On the back of a tow tractor, an electric actuator hangs from a pair of these lugs and lifts the coupling pin below it. The lugs stand on an upright steel plate, one on each side of the actuator's 20 mm wide eye, and an M6 bolt passes through all three, 100 mm behind the plate. The actuator's body is wider than its eye: it starts 14 mm below the bolt's axis and reaches 60 mm from the axis towards the plate. At full lift the actuator pulls the pair down with 1,500 N. It is indoor work with frequent starts, and 300 lugs a year are needed.

Each lug takes half the pull, 750 N, on a 100 mm arm. I make it a flat bracket, laser cut from 6 mm S235 and welded edge-on to the plate, where its depth resists the load.

At the plate it is 57 mm deep. The bending stress there is 750 × 100 / (6 × 57² / 6) = 23 MPa, which leaves plenty for the weld and for repeated lifts. The upper edge slopes down to 14 mm above the bolt's axis at the tip, following the bending moment.

The lower edge has to miss the actuator's body. It ends 11 mm below the bolt's axis, which leaves 3 mm. The hole is 6.6 mm, drilled for the M6 bolt, with more than 7 mm of metal round it. Nothing is bent or handed, so the same piece goes on either side of the eye.

The part in CadQuery (millimetres):

```python
"""Actuator lug."""

import cadquery as cq

SHEET = 6
CLEAR = {3: 3.4, 4: 4.5, 5: 5.5, 6: 6.6, 8: 9, 10: 11, 12: 13.5, 16: 17.5}
REAR_Y = 1490
HITCH_Y = 1590

lug = (
    cq.Workplane("XY")
    .polyline([(REAR_Y - HITCH_Y, -2), (-12, -2), (-12, -11), (12, -11), (12, 14), (REAR_Y - HITCH_Y, 55)])
    .close()
    .extrude(SHEET)
    .cut(cq.Workplane("XY").circle(CLEAR[6] / 2).extrude(SHEET))
)

result = lug
```
